Main seal of a pressure cooker, between the pot's rim and the lid. Heights are from the rim's top.

- The rim is at 0 and the lid's ledge at 7 mm. Both are flat outside 94.5 mm radius; further in they curve away from each other, with radii of 8 and 7 mm.
- The lid's skirt surrounds the seal at 105 mm radius. The seal must stay in the lid when it is lifted off, and go in by hand past shelves of 99 mm radius.
- Closing the lid may take a push of 50 N at most.
- Steam at 1 bar and 120 °C, fat and salt.
- It is also a relief: the skirt has a slot 45 mm long and 5 mm high, centred at 3.5 mm, and the ledge a 4.5 mm hole above it at 99 mm radius. The seal should give way there between 1.5 and 3 bar.
- 200,000 a year, plus spares.

Fifty newtons cannot squeeze a solid ring of this size tight, so the steam has to do the sealing. The section is a Y, open inward. Two lips, 2.2 mm thick, are pressed 0.6 mm (27%) to make first contact; pressure then spreads them. Their tips, at 92 mm radius, lie on the rounded edges of rim and ledge.

Silicone of 75 Shore A stands the heat and folds in past the shelves. It is pressed hot, with the flash kept on the back and inside the upper lip.

The back reaches the skirt with 0.3 mm of spring, which holds the ring in the lid. It is 4.6 mm high so that it can bulge through the 5 mm slot, drawing the upper lip outward until it passes the hole.

That release depends on friction. I estimate 1.35 bar when very greasy and 3.5 bar when bone dry, both outside the wanted band. It needs hot tests.

The model, in CadQuery:

```python
"""Gasket. A Y open to the steam, drawn pressed into skirt, ledge and flange. Its back bends out into the slot until the upper lip passes the release hole: at 1.5 bar if it is greasy, at 2.3 if wet."""

from math import sqrt
import cadquery as cq

POT_R = 89.5
POT_H = 125
POT_T, POT_WALL = 4, 3  # base and flange keep the disc's thickness, the wall is ironed thinner
FLANGE_BEND_R = 5
LID_R = 108
LID_T = 3
DOME_R = 90.5
DOME_FOOT_R = 4
SHELF_DROP = 14
LEDGE_Z = POT_H - POT_T + SHELF_DROP
GASKET_H = LEDGE_Z - LID_T - POT_H
GASKET_R, GASKET_FORK_R, GASKET_BACK_R, GASKET_BACK_H, GASKET_SPRUNG = 92, 94.5, 95.5, 4.6, 0.3
LIP_T, LIP_SQUEEZE = 2.2, 0.6


def near(spot, other):
    """The corners of a sketch that lie nearest to these spots."""
    return cq.selectors.NearestToPointSelector((*spot, 0)) + cq.selectors.NearestToPointSelector((*other, 0))


fall = lambda wall_r, bend_r: bend_r - sqrt(bend_r**2 - (wall_r + bend_r - GASKET_R) ** 2)  # the lips' tips lie on the bends
top = GASKET_H + fall(DOME_R - LID_T, DOME_FOOT_R + LID_T) + LIP_SQUEEZE
low = -fall(POT_R - POT_WALL, FLANGE_BEND_R + POT_WALL) - LIP_SQUEEZE
middle, half = GASKET_H / 2, GASKET_BACK_H / 2
knees, heels = [[(r, middle - half), (r, middle + half)] for r in (GASKET_BACK_R, LID_R - LID_T + GASKET_SPRUNG)]
fork = [(GASKET_FORK_R, middle + 0.6), (GASKET_FORK_R, middle - 0.6)]

section = cq.Sketch().polygon(
    [
        (GASKET_R, low),
        knees[0],
        *heels,
        knees[1],
        (GASKET_R, top),
        (GASKET_R, top - LIP_T),
        *fork,
        (GASKET_R, low + LIP_T),
        (GASKET_R, low),
    ]
)
for corners, radius in ((knees, 2), (heels, 2), (fork, 0.6)):
    section.reset().vertices(near(*corners)).fillet(radius)
section.reset()

gasket = cq.Workplane("XZ").placeSketch(section).revolve(360, (0, 0, 0), (0, 1, 0))

result = gasket
```
